All lines of a stage but its compressed air meet the machine's cables in this box. Datum: the middle of a cable chain's fixed end, heights from the table; y to the rear.

The chain, 27 mm wide, lies on the box's 1.5 mm lid at height 18 and runs to the right; two M3 screws hold its end at x 4, y ±9.5. Seven lines, up to 4 mm thick, leave that end in a half turn forward and down; an eighth comes from a pressure switch. They enter from the left between y −49 and −27, and must not bend tighter than three diameters.

Facing the rear: D-subs of 9, 25 and 44 ways, an M8 vacuum union and an M4 earth screw. The sockets must lift out with their lines attached.

The box hangs from the stage's base, underside at height 20, by M6 screws at x 10, y −59.5 and −90.5. A foot begins at y −98.5. The base ends at y −52.5; behind it, right of x 10, moving parts pass at height 20. A bumper, 19 mm across and 10 mm high, hangs under the base at x 35.5, y −65.5. Right of x 45, moving parts reach back to y −19. An air bracket, top at height 10, needs M3 threads at x −6, y −8.5 and 3.5. Plugging takes 50 N. Thirty a year.

Little height is free under the chain, so the box is a shallow tray, from height 3 to 16.5, milled from 6061-T6 and open at the top. The lid closes it and supports the chain.

The D-sub cut-outs are notches open upward, 11.4 mm deep. Each socket lifts out with its lines once its screws and the lid are off. The floor under them is 2.1 mm thick, and the rear panel is 5 mm, enough to tap.

The main part is 206 x 41 mm and stays behind the moving parts. At the left, an arm runs forward under the base. Its wider half is a bay where the lines turn from the side mouth toward the sockets. Its front half is solid, rises to height 20 and takes the M6 screws.

Plugging the 25-way socket at x 136 twists the box about those screws: 50 × 126 / 31 = about 200 N at each, which their clamping holds. A short lug on the left carries the air bracket.

The part in build123d (millimetres):

```python
"""Connector box. x and y start at the datum, z at the box's underside, 3 mm above the table."""

from functools import cache
from typing import NamedTuple
from build123d import *

BASE_W = 382
FOOT_H = 20
BOX_SCREW_X, BOX_SCREW_YS = -205, (153, 184)
CHAIN_Y = 243.5
CHAIN_W = 27
CHAIN_SCREW = 9.5
CHAIN_FIXED_X = -215
BOX_XS, BOX_PANEL_Y, BOX_Z, BOX_H, BOX_WALL, BOX_PANEL = (-1, 205), 27.5, 3, 13.5, 2.5, 5
BOX_ARM, BOX_BAY = (21, -97.5), (38, -51.5)  # right side and front of the arm, and of the bay in which the lines turn
BOX_ROOM, BOX_MOUTH_Y, BOX_LID_SCREWS = (12, 185), -27, ((5, -20), (5, 21), (199, 20))
D_SUBS = {"Motor socket": (136, 47, 41.3), "Encoder socket": (80, 47, 41.3), "Stop socket": (35, 25, 19.3)}  # place, screw pitch, rear shell; D-sub B and E
D_SUB_PLAY = 1.2
NOTCH_H = 11.4
VACUUM_X, BOX_EARTH_X = 174, 189
SERVICE_AT = (-248, 241, 1)
SERVICE_FOOT = 9
SERVICE_SCREW = (27, 6)
PITCH = {3: 0.5, 4: 0.7, 5: 0.8, 6: 1, 8: 1.25, 10: 1.5}
TAP_DRILL = {3: 2.5, 4: 3.3, 5: 4.2, 6: 5, 8: 6.8, 10: 8.5}
CLEARANCE = {3: 3.4, 4: 4.5, 5: 5.5, 6: 6.6}
COUNTERBORE = {3: (6, 3.2), 4: (8, 4.3), 5: (9.5, 5.5), 6: (11, 6.5)}


class Holes(NamedTuple):
    """A pattern of like holes. Each mouth is a point and the way in; the first reach of the hole is tapped, counterbored or reamed to size."""
    mouths: list
    drill: float
    depth: float
    through: bool = False
    step: str = ""
    size: float = 0
    reach: float = 0


def tapped(mouths, m, reach, depth=None):
    return Holes(mouths, TAP_DRILL[m], depth or reach + 3 * PITCH[m], False, "tap", m, reach)


def tapped_through(mouths, m, depth):
    return Holes(mouths, TAP_DRILL[m], depth, True, "tap", m, depth)


def sunk(mouths, m, depth, d=None, reach=None):
    return Holes(mouths, CLEARANCE[m], depth, True, "counterbore", d or COUNTERBORE[m][0], reach or COUNTERBORE[m][1])


def both(*values):
    return [side * v for side in (-1, 1) for v in values]


def grid(xs, ys):
    return [(x, y) for x in xs for y in ys]


def down(z, points):
    return [((x, y, z), (0, 0, -1)) for x, y in points]


def up(z, points):
    return [((x, y, z), (0, 0, 1)) for x, y in points]


def along(way, points):
    return [(point, way) for point in points]


def cut_holes(table):
    """Cuts a table of holes into the part being built."""
    for holes in table.values():
        with Locations(*[Plane(point, z_dir=way) for point, way in holes.mouths]):
            if holes.step:
                Cylinder(holes.size / 2, holes.reach, align=STANDING, mode=Mode.SUBTRACT)
            if holes.depth > holes.reach:
                Cylinder(holes.drill / 2, holes.depth, align=STANDING, mode=Mode.SUBTRACT)


def span(x0, x1, y0, y1, radius=0, mode=Mode.ADD):
    """A rectangle between limits, in the sketch being built."""
    with Locations(((x0 + x1) / 2, (y0 + y1) / 2)):
        if radius:
            RectangleRounded(abs(x1 - x0), abs(y1 - y0), radius, mode=mode)
        else:
            Rectangle(abs(x1 - x0), abs(y1 - y0), mode=mode)


def nearest(vertices, points):
    return [vertices.sort_by_distance((x, y, 0))[0] for x, y in points]


STANDING = (Align.CENTER, Align.CENTER, Align.MIN)
CHAIN_SCREW_IN = 4
BOX_LUG_L, BOX_LUG_Z, BOX_FLOOR, SOCKET_Z = 10, SERVICE_AT[2] + SERVICE_FOOT - BOX_Z, BOX_H - NOTCH_H, BOX_H - NOTCH_H / 2
CHAIN_BOX_SCREWS = grid([CHAIN_SCREW_IN], both(CHAIN_SCREW))
BOX_HOLES = {
    "base screws": sunk(up(0, [(BOX_SCREW_X - CHAIN_FIXED_X, y - CHAIN_Y) for y in BOX_SCREW_YS]), 6, FOOT_H - BOX_Z),
    "service bracket screws": tapped_through(up(BOX_LUG_Z, [(SERVICE_AT[0] + SERVICE_SCREW[0] - CHAIN_FIXED_X, SERVICE_AT[1] + y - CHAIN_Y) for y in both(SERVICE_SCREW[1])]), 3, BOX_H - BOX_LUG_Z),
    "lid screws": tapped(down(BOX_H, BOX_LID_SCREWS), 3, 6),
    "chain screws": tapped(down(BOX_H, CHAIN_BOX_SCREWS), 3, 7),
    "jack screws": tapped_through(along((0, -1, 0), [(x + dx, BOX_PANEL_Y, SOCKET_Z) for x, pitch, _ in D_SUBS.values() for dx in both(pitch / 2)]), 3, BOX_PANEL),
    "vacuum union": tapped_through(along((0, -1, 0), [(VACUUM_X, BOX_PANEL_Y, SOCKET_Z)]), 8, BOX_PANEL),
    "earth screw": tapped(along((0, -1, 0), [(BOX_EARTH_X, BOX_PANEL_Y, SOCKET_Z)]), 4, 7.5),
}


@cache
def box_outline():
    with BuildSketch() as outline:
        span(*BOX_XS, -CHAIN_W / 2, BOX_PANEL_Y)
        span(BOX_XS[0], BOX_BAY[0], BOX_BAY[1], 0)
        fillet(nearest(outline.vertices(), [(BOX_BAY[0], -CHAIN_W / 2), BOX_BAY]), 6.5)
        fillet(nearest(outline.vertices(), [(BOX_XS[0], BOX_PANEL_Y), *grid(BOX_XS[1:], (-CHAIN_W / 2, BOX_PANEL_Y))]), 3)
    return outline.sketch


plain, left = box_outline(), BOX_XS[0]
with BuildPart() as box:
    with BuildSketch() as outline:
        add(plain)
        span(left, *BOX_ARM, 0)
        fillet(nearest(outline.vertices(), [(BOX_ARM[0], BOX_BAY[1])]), 6.5)
    extrude(amount=BOX_H)
    with BuildSketch(Plane.XY.offset(BOX_H)) as lug:  # for the service bracket
        add(outline.sketch_local)
        span(left - BOX_LUG_L, left, *both(CHAIN_W / 2))
        fillet(nearest(lug.vertices(), grid([left], both(CHAIN_W / 2))), 6.5)
    extrude(amount=BOX_LUG_Z - BOX_H)
    with BuildSketch():  # pad under the base's corner
        add(outline.sketch_local)
        span(*BOX_XS, BOX_ARM[1], BASE_W / 2 - 2 - CHAIN_Y, mode=Mode.INTERSECT)
    extrude(amount=FOOT_H - BOX_Z)
    right, front, side = BOX_BAY[0] - BOX_WALL, BOX_BAY[1] + BOX_WALL, BOX_WALL - CHAIN_W / 2
    with BuildSketch(Plane.XY.offset(BOX_FLOOR)) as room:  # from the mouth through the bay to the sockets
        span(*BOX_ROOM, side, BOX_PANEL_Y - BOX_PANEL, 3.5)
        span(BOX_ROOM[0], right, front, 0)
        span(left, right, front, BOX_MOUTH_Y)
        fillet(nearest(room.vertices(), [(right, side), (right, front), (BOX_ROOM[0], BOX_MOUTH_Y)]), 8)
        for x, _, shell in D_SUBS.values():
            span(*[x + dx for dx in both((shell + D_SUB_PLAY) / 2)], 0, BOX_PANEL_Y)
    extrude(amount=NOTCH_H, mode=Mode.SUBTRACT)
    cut_holes(BOX_HOLES)

result = box.part
```
